A micro servo moves a model aircraft's control surface through this lever and a 0.9 mm wire pushrod. Heights are in millimetres from the shoulder it sits on.

- Output shaft: acetal, 16 serrations, 3.5 over the crests and 3.15 at the roots at the shoulder, tapering by 0.5° a side, 3.8 high.
- The servo's deck lies 0.5 below the shoulder. At mid travel the lever points to a step in the case, 11.4 from the axis and 3.1 high.
- The shaft swings 45° each way, and the rod must move at least 7.
- Pull on the rod: 3 N working; at stall 10 N in mid travel, 14 N at its ends.
- It goes on last, by hand press, and arrives fitted; the buyer may pull it off and reset it. Low cost matters.
- 300,000 a year.

A hole 5.5 mm from the axis gives 2 × 5.5 × sin 45° = 7.8 mm of rod travel. The tip reaches 6.8 mm, well short of the step.

The bore copies the shaft's serrations and taper but is 0.05 mm tighter over the crests, so it grips evenly over nearly all of the hub's 2.5 mm. That saves a screw; the lever can be pulled off and reset in steps of 22.5°. Moulded acetal is springy enough for this fit. The push-on force still has to be tested.

The arm is 1.4 mm thick and level with the top of the hub, which leaves 1.6 mm over the deck for the bent end of the wire. At stall it bends by 10 × 2.2 = 22 N mm where it leaves the hub. The section there, 1.4 × 2.8 mm, sees about 12 MPa; at the ends of travel, pull along the arm adds about 3. Rounded corners blend arm and hub, and a short stub stands on the far side.

The part in build123d (millimetres):

```python
"""Lever."""

from math import cos, radians, sin
from build123d import *

small_r = 0.15
draft_angle = 0.5
lead_in, small_lead_in = 0.3, 0.1
crest_press = 0.05
serration_count, serration_d, serration_root_d = 16, 3.5, 3.15
hub_d = 6.6
hub_height = 2.5
arm_reach, arm_thick, arm_root_width, arm_tip_width, arm_blend_r = 6.8, 1.4, 3.2, 2.6, 0.8
stub_reach, stub_width, stub_angle = 3.8, 1.2, 30
link_hole_r, link_hole_d = 5.5, 1.0
BASE = (Align.CENTER, Align.CENTER, Align.MIN)


def level(z):
    return Plane.XY.offset(z)


def polar(r, angle):
    return r * cos(radians(angle)), r * sin(radians(angle))


def serration_outline(crest_d):
    """The serrations of the output shaft and of the lever's bore."""
    pitch = 360 / serration_count
    corners = [(serration_root_d, -0.4), (crest_d, -0.12), (crest_d, 0.12), (serration_root_d, 0.4)]
    with BuildSketch(mode=Mode.PRIVATE) as outline:
        Polygon(*[polar(d / 2, (k + part) * pitch) for k in range(serration_count) for d, part in corners], align=None)
    return outline.sketch


def drafted(outline, z_from, z_to, end_r=0.0):
    """A prism of that outline, whose sides lean in from z_from on; end_r rounds the edges at z_to."""
    way = (0, 0, 1 if z_to > z_from else -1)
    with BuildPart(mode=Mode.PRIVATE) as prism:
        extrude(level(z_from) * outline, abs(z_to - z_from), dir=way)
        draft([f for f in prism.faces() if abs(f.normal_at().Z) < 0.5], Plane((0, 0, z_from), z_dir=way), draft_angle)
        if end_r:
            fillet(prism.faces().sort_by(Axis((0, 0, 0), way))[-1].edges(), end_r)
    return prism.part


def bore(d, z_mouth, z_end, mouth=small_lead_in):
    """The room of a round hole along z, with a lead-in at its mouth."""
    way = 1 if z_end > z_mouth else -1
    with BuildPart(mode=Mode.PRIVATE) as hole:
        with BuildSketch(Plane.XZ):
            Polygon((0, z_mouth), (d / 2 + mouth, z_mouth), (d / 2, z_mouth + way * mouth), (d / 2, z_end), (0, z_end), align=None)
        revolve(axis=Axis.Z)
    return hole.part


tip_x, mouth_r = arm_tip_width / 2 - arm_reach, (serration_d + small_lead_in) / 2
with BuildPart() as lever:
    # arm and stub, in one plate with the top of the hub
    with BuildSketch(level(hub_height)) as plan:
        Polygon((0, arm_root_width / 2), (tip_x, arm_tip_width / 2), (tip_x, -arm_tip_width / 2), (0, -arm_root_width / 2), align=None)
        with Locations((tip_x, 0)):
            Circle(arm_tip_width / 2)
        Circle(hub_d / 2)
        fillet(plan.vertices().filter_by_position(Axis.X, -hub_d / 2, 0), arm_blend_r)
        with PolarLocations(stub_reach / 2, 1, stub_angle):
            RectangleRounded(stub_reach, stub_width, small_r + small_lead_in)
    extrude(amount=-arm_thick)
    fillet(lever.faces().sort_by(Axis.Z)[-1].edges(), small_r)
    Cylinder(hub_d / 2, hub_height - arm_thick, align=BASE)
    fillet(lever.faces().sort_by(Axis.Z)[0].edges(), small_r)
    with Locations((-link_hole_r, 0)):
        add(bore(link_hole_d, hub_height, 0), mode=Mode.SUBTRACT)
    # serrated bore, a firm push onto the crests of the shaft, down to the journal's shoulder
    add(drafted(serration_outline(serration_d - crest_press), 0, hub_height), mode=Mode.SUBTRACT)
    Cone(mouth_r, mouth_r - lead_in, lead_in, align=BASE, mode=Mode.SUBTRACT)

result = lever.part
```
